The rear eye of a counterbalance cylinder swings on a fixed 50 mm pin, and something has to stop it from walking off the free end. That is this part.

Datum is the pin's end face, on its axis. The face has four M8 threads, 17 mm deep, on a 30 mm circle. The eye is 125 mm across, with a bore of 58 mm for its bush, and its side lies 0.5 mm behind the pin's end. The bush ends 2 mm inside the eye at both ends, and behind the eye there is another 0.5 mm of play, up to the pin's 68 mm shoulder. Toward the cylinder's barrel the eye is cut flat, 46 mm from the axis, and the barrel, 80 mm across, is welded on there. From 54 mm on, the barrel has a collar that stands up to 6 mm higher than the eye's side. The eye swings by about 18°; the pin stands still.

The cylinder pulls with up to 49 kN, square to the pin. If it is half a degree out of line, 430 N push outward. Grease should stay in and brick dust out. 200 a year.

A flat disc is enough to hold the eye; sealing the joint takes two felt rings as well. It screws against the pin's end, so the 0.5 mm by which the pin stands proud remains as the eye's play on this side, and tightening the screws can't clamp the joint.

At 100 mm diameter it overlaps the eye's face by about 20 mm around the bore. That catches the eye and covers the gap to the bush. It stays inside the eye's 125 mm rim except toward the barrel, where it juts 4 mm past the flat, over the weld, and ends 4 mm short of the collar. Within the disc's reach the weld's bead must therefore be ground down to the eye's side, or it rubs.

The disc alone doesn't seal. A slit of 0.5 mm stays open between it and the eye, up to 1 mm as the eye floats, and lets grease out and brick dust in. Behind the eye, at the pin's shoulder, the same slit is open. So two soft felt rings, 50 × 58 × 4 mm and soaked in grease, go round the pin, one at each end of the bush: the rear one before the eye is pushed on, the front one just before the disc. The room at each end is 2 to 3 mm deep, so the felt stays squeezed wherever the eye sits, and the disc needs no change for it. Both rings are bought and fitted with the disc; the model shows the disc alone.

If all 430 N press on one edge, the weakest section runs through two of the 9 mm holes: 430 N × 39 mm on 80 × 6 mm gives 35 MPa. S235 has ample reserve. With 6 mm under their heads, M8 × 20 screws still get 14 mm of thread.

It is laser-cut with its holes in one pass and powder coated. Nothing needs machining, because the pin's end sets the play.

The model, in CadQuery:

```python
"""Pivot cap."""

import cadquery as cq

CLEAR = {3: 3.4, 4: 4.5, 5: 5.5, 6: 6.6, 8: 9, 10: 11, 12: 13.5, 16: 17.5, 20: 22, 24: 25}

PIVOT_CAP = (100, 6)  # diameter and thickness; a bought felt ring at each end of the bush seals the joint
CAP_RING = (8, 15, 45)  # screw size, ring radius and first angle

diameter, t = PIVOT_CAP
m, r, first = CAP_RING

result = (
    cq.Workplane("XY")
    .circle(diameter / 2)
    .extrude(t)
    .faces(">Z")
    .workplane()
    .polarArray(r, first, 360, 4)
    .hole(CLEAR[m])
)
```
